- This plate carries the whole turntable drive of a sample changer and drops into a cast drum from above.
- Datum: turntable axis, plate's underside.
- Drum: 230 mm bore; a ledge inward to radius 100 mm; four M4 threads at radius 107, at 45° to the axes.
- Bearing housing: 56 mm spigot on the axis, four M4 screws at radius 33.5, at 45° to the axes.
- Idler axle: 8 mm spigot at (69, 0), with an M6 nut (10 mm across flats, 5.2 mm high) below on a stud that stands 8 mm out of the plate.
- Motor, hung below: 22 mm pilot at (52.07, 46.51), four M3 screws on a 31 mm square.
- Sensor bracket, from below: M4 screws at (-58.5, ±8).
- Reader board posts: M3 at x = -99 and -81, y = ±39. Its lead comes up through a 22 mm grommet at (-80, -20).
- Load: a hand on the turntable, 200 N at 115 mm, or 23 N m through the housing.
- Number: 400 a year.

Both gear meshes depend on this plate: 69 mm from spindle to idler and 49.5 mm from idler to motor. I mill the housing, axle and pilot bores in one clamping, so the machine sets those distances and not the assembler.

The plate is a 6 mm disc of 6061-T6. That gives M4 threads one and a half diameters, so housing and bracket screw straight into it without nuts. The reader's posts have M3 threads in it too.

Its radius is 114.7 mm in the drum's 115. The 0.3 mm gap lets it drop in easily, and costs no gear accuracy because every shaft sits on the plate itself. Four 4.5 mm holes fix it to the ledge.

The idler axle's nut sits on an M6 washer, 12 mm across and 1.6 mm thick. An M6 nut is 10 mm across flats, so round the 8 mm bore it would alone have less than 1 mm of aluminium to bear on, and it could sink in when tightened and let the axle work loose. The washer bears on 2 mm all round; with the 5.2 mm nut it takes 6.8 mm of the stud's 8.

Two 50 mm windows, at (0, -74) and (-22, 72), go through beside the housing. The plate stays bare.

The model, in build123d:

```python
"""Drive plate."""

import math
from build123d import *

DOWN = (0, 0, -1)
ON_FLOOR, UNDER_FLOOR = (Align.CENTER, Align.CENTER, Align.MIN), (Align.CENTER, Align.CENTER, Align.MAX)


def polar(r, angle, z=0.0):
    return (r * math.cos(math.radians(angle)), r * math.sin(math.radians(angle)), z)


def ring(r, count, start, z=0.0):
    return [polar(r, start + 360 * k / count, z) for k in range(count)]


def pair(x, y, z):
    return [(x, -y, z), (x, y, z)]


def moved(points, x=0.0, y=0.0, z=0.0):
    return [(p[0] + x, p[1] + y, p[2] + z) for p in points]


CLEAR = {3: 3.4, 4: 4.5, 5: 5.5, 6: 6.6}
REGISTER_R = 115
MODULE = 1
PINION_TEETH = 18
WHEEL_TEETH = 81
GEAR_TEETH = 120
DRIVE_T = 6
DRIVE_R = REGISTER_R - 0.3
IDLER_AT = (MODULE * (PINION_TEETH + GEAR_TEETH) / 2, 0, 0)
MOTOR_ANGLE = 110
TABLE_MOTOR_AT = moved([polar(MODULE * (PINION_TEETH + WHEEL_TEETH) / 2, MOTOR_ANGLE)], *IDLER_AT)[0]
DRIVE_SCREW_AT = ring(107, 4, 45)
DRIVE_WINDOWS, DRIVE_CABLE_HOLE = [(0, -74, 50), (-22, 72, 50)], (-80, -20, 22)
MOTOR_PILOT = 22
MOTOR_SCREW_AT = pair(-15.5, 15.5, 0) + pair(15.5, 15.5, 0)
HOUSING_D = 56
HOUSING_SCREW_AT = ring(33.5, 4, 45)
AXLE_D = 8  # the axle's M6 nut needs a washer, 12 across, over this bore
BRACKET_X = -42.5
BRACKET_SCREW_AT = pair(-16, 8, 0)
READER_AT = (-90, 0, 0)
READER_HOLES = (9, 39)


def grid(half, at=(0, 0, 0)):
    return moved(pair(-half[0], half[1], 0) + pair(half[0], half[1], 0), *at)


def seats(points, way):
    return [Location(Plane(p, z_dir=way)) for p in points]


def holes(points, way, d, depth):
    """Holes into a face that looks along way."""
    with Locations(*seats(points, way)):
        Cylinder(d / 2, depth, align=UNDER_FLOOR, mode=Mode.SUBTRACT)


ORIGIN = [(0, 0, 0)]

with BuildPart() as part:
    Cylinder(DRIVE_R, DRIVE_T, align=ON_FLOOR)
    for x, y, d in [*DRIVE_WINDOWS, DRIVE_CABLE_HOLE]:
        holes([(x, y, 0)], DOWN, d, DRIVE_T)
    for at, d in ((ORIGIN[0], HOUSING_D), (TABLE_MOTOR_AT, MOTOR_PILOT), (IDLER_AT, AXLE_D)):
        holes([at], DOWN, d, DRIVE_T)
    holes(DRIVE_SCREW_AT, DOWN, CLEAR[4], DRIVE_T)
    holes(moved(MOTOR_SCREW_AT, *TABLE_MOTOR_AT), DOWN, CLEAR[3], DRIVE_T)
    holes(HOUSING_SCREW_AT + moved(BRACKET_SCREW_AT, x=BRACKET_X), DOWN, 4, DRIVE_T)
    holes(grid(READER_HOLES, READER_AT), DOWN, 3, DRIVE_T)

result = part.part
```
